This closes the front bay in the right side of a machine's control cabinet and frames the sunken box where the hand pendant plugs in.

Measure from the centre of the bay's screw pattern:
- Four M4 rivet nuts in the frame, 306 apart horizontally and 314 vertically. Their heads stand 0.8 mm proud.
- The clear bay is 332 high and runs from 113 toward the front to 142 toward the rear, between uprights 80 mm wide.
- The socket box is 130 × 66 mm inside with 1.5 mm steel walls. Its centre is 43 mm toward the front and 109 mm up. It joins the back of your part for good.
- The next panel's screw pattern is centred 364 mm to the rear.

The only load is a tug on the pendant's lead. Indoor hall, occasional glue drips; the cabinet round it is light grey. Service staff take it off now and then. We need 60 a year.

A flat cover with one window is enough, so I laser it from 1.5 mm DC01. That is the box's own thickness, which makes the weld between them easy. It is powder coated after the box is on.

The sheet is 328 × 340 mm. That overlaps the 332 mm bay by 4 mm at top and bottom and leaves 11 mm from screw centre to side edge. The next panel, if equally wide, stays 36 mm away.

The window is 130 × 66, the same as the inside of the box, so the box's edges butt on the back of the sheet and no step shows. The four screw holes are 5.5 mm for M4, which gives 0.75 mm of play all round for a welded frame and hand-set rivet nuts. Corners have a 3 mm radius so that they do not cut hands or thin the paint. No folded edges: the screws pull the sheet against four nut heads, and nothing heavier than a lead hangs on it.

The part in CadQuery (millimetres):

```python
"""Pendant panel, lying on its back: from the middle of the screw pattern x runs to the machine's rear, y up and z out of the cabinet; the box joins the face at z = 0."""

import cadquery as cq

CLEAR = {3: 3.4, 4: 4.5, 5: 5.5, 6: 6.6, 8: 9}  # ISO 273, medium

SHEET = 1.5
PANEL_W = 328
PANEL_H = 340
PANEL_HOLES = (306, 314)
PENDANT_RECESS = dict(at=(-43, 109), w=130, h=66)

recess = PENDANT_RECESS

panel = (
    cq.Workplane("XY")
    .box(PANEL_W, PANEL_H, SHEET, centered=(True, True, False))
    .edges("|Z")
    .fillet(3)
    .faces(">Z")
    .workplane(origin=(0, 0, SHEET))
    .rarray(*PANEL_HOLES, 2, 2)
    .hole(CLEAR[5])
    .faces(">Z")
    .workplane(origin=(0, 0, SHEET))
    .center(*recess["at"])
    .rect(recess["w"], recess["h"])
    .cutThruAll()
)

result = panel
```
